Design the bottom of a toy robot's foot. It ties the foot's cover to the steel carrier that holds the rollers. Take the foot's centre as datum, and heights from the table.

The cover's wall measures 21.4 x 46 mm outside, with 9.5 mm corners, and rests on your part 1.22 mm up. Four tabs hang from it, 3 mm wide and 0.22 mm thick, on both long sides at 9 mm fore and aft. They fold underneath and must not stand out beyond the wall. The carrier sits on the same face and is held by two eyelets with 2 mm shanks, 5 mm fore and aft on the centre line.

Two rollers come through, 14 mm fore and aft. They are 7.2 mm across and 4.8 mm wide, with axles 3.5 mm up. They take the weight, so your part only holds things together. It works close above a dry table. Quantity: 60,000 a year.

Because the rollers carry the weight, a flat sheet is enough. I use 0.22 mm tinplate, pierced and blanked, which leaves the underside 1 mm above the table.

The outline follows the cover's wall, so the wall stands on the edge all round. At each tab the edge is notched 3.3 mm long and 0.32 mm deep. That takes the tab's thickness and its bend, so the folded tab stays flush with the wall.

Each roller has a window 5.8 mm wide and 7 mm long. At the height of the sheet a 7.2 mm roller is about 5.5 mm long, which leaves some 0.7 mm at each end. The eyelet holes are 2.05 mm, close on the shanks, since they alone place the carrier and so keep the rollers central in their windows.

The model, in CadQuery:

```python
"""Sole. Z = 0 is its underside, 1 mm above the table."""

import cadquery as cq

TIN = 0.22  # tinplate of the sole and of the cover's tabs
TAB_WIDTH = 3
TAB_BEND = 0.1
SLOT_LENGTH = TAB_WIDTH + 0.3
FOOT_WIDTH = 21.4
FOOT_LENGTH = 46
FOOT_CORNER = 9.5
SOLE_TAB_Y = 9
ROLLER_Y = 14
ROLLER_WINDOW = (5.8, 7, 0.5)
EYELET_D = 2
EYELET_Y = 5

EYELET_HOLE = EYELET_D + 0.05

# centred on the sole's long edges, so half of each width cuts
notches = (
    cq.Workplane("XY")
    .rarray(FOOT_WIDTH, 2 * SOLE_TAB_Y, 2, 2)
    .rect(2 * (TIN + TAB_BEND), SLOT_LENGTH)
    .extrude(TIN)
    .edges("|Z")
    .fillet(0.18)
)

window_width, window_length, window_corner = ROLLER_WINDOW
windows = (
    cq.Workplane("XY")
    .pushPoints([(0, ROLLER_Y), (0, -ROLLER_Y)])
    .rect(window_width, window_length)
    .extrude(TIN)
    .edges("|Z")
    .fillet(window_corner)
)

eyelets = (
    cq.Workplane("XY")
    .pushPoints([(0, EYELET_Y), (0, -EYELET_Y)])
    .circle(EYELET_HOLE / 2)
    .extrude(TIN)
)

sole = (
    cq.Workplane("XY")
    .rect(FOOT_WIDTH, FOOT_LENGTH)
    .extrude(TIN)
    .edges("|Z")
    .fillet(FOOT_CORNER)
    .cut(notches)
    .cut(windows)
    .cut(eyelets)
)

result = sole
```
